In a floor cleaning robot, two steel plates, each 3 mm thick, must be held parallel with 47 mm between their facing surfaces; this part stands between them at seven places, on the axis of a 6.6 mm hole in each plate. At five of these places it also carries a 3 mm plastic cover, whose inner face lies 8.5 mm from that axis and which has a 4.5 mm hole 32 mm above the lower plate. These five also end the travel of the robot's bumper, after 6 mm lengthwise and 4 mm crosswise: its 3 mm plastic ledge has a slot of 28 x 24 mm round each, 15 to 18 mm above the lower plate. Each one bears up to 300 N along its axis and 30 N sideways in a damp bay, and one of the five up to 370 N sideways from the bumper when the drives push the robot against an obstacle, and 7,000 are needed a year.

The length decides whether the plates lie parallel, so both ends are faced square, 47 mm apart. Turning from aluminium bar does this quickly, and the metal doesn't rust in a damp bay.

The cover leaves a radius of 8.5 mm, so I use 16 mm bar. In the bumper's slots this leaves the 6 and 4 mm of travel. Each end is tapped M6, 13 mm deep. A screw of 12 mm reaches 9 mm past the plate, one and a half diameters, which suits aluminium. Between the threads the bore is 5 mm.

An M4 cross hole at 32 mm takes the cover's screw. It lies just below the upper thread and has 5.5 mm of metal to bite in. All seven get this hole, so there is only one kind to stock.

The load is light: 300 N on the 142 mm² of end face that bears on the plate is 2.1 MPa. The bumper's 370 N, 18 mm up, bend the post with 6.7 N m at most. On the threaded end's 394 mm³ that is 17 MPa, and 6061-T6 yields at about 240. A knock at speed is harder than the drives' push, but the ledge's plastic gives way at about 50 MPa. On 16 x 3 mm that is 2.4 kN, which puts 110 MPa on the post. The outer edges have 0.5 mm chamfers.

CAD program (build123d, mm):

```python
"""Post."""

import functools
from build123d import *

X = Vector(1, 0, 0)
CUT = Mode.SUBTRACT
WAIST_SCREW_Z = 206
PLATE_T = 3
CHASSIS_Z = 171
TRAY_Z = 221
CHASSIS_TOP = CHASSIS_Z + PLATE_T
POST_D, POST_THREAD = 16, 13


def rod(d, start, way, length, end_d=None):
    """A cylinder, or a cone that ends at end_d."""
    plane = Plane(origin=start, z_dir=way)
    return Solid.make_cone(d / 2, end_d / 2, length, plane) if end_d else Solid.make_cylinder(d / 2, length, plane)


def turned(profile):
    """A solid about z, from (radius, z) points."""
    return Solid.revolve(Face(Wire.make_polygon([(r, 0, z) for r, z in profile])), 360, Axis.Z)


def post(length, cross_hole=None):
    """M6 at both ends."""
    r, deep = POST_D / 2, POST_THREAD
    with BuildPart() as bar:
        add(turned([(3, 0), (r - 0.5, 0), (r, 0.5), (r, length - 0.5), (r - 0.5, length), (3, length), (3, length - deep), (2.5, length - deep), (2.5, deep), (3, deep)]))
        if cross_hole:
            add(rod(4, (0, 0, cross_hole), X, r), mode=CUT)  # M4, for the cover's screw
    return bar.part


@functools.cache
def make_post():
    return post(TRAY_Z - CHASSIS_TOP, WAIST_SCREW_Z - CHASSIS_TOP)


result = make_post()
```
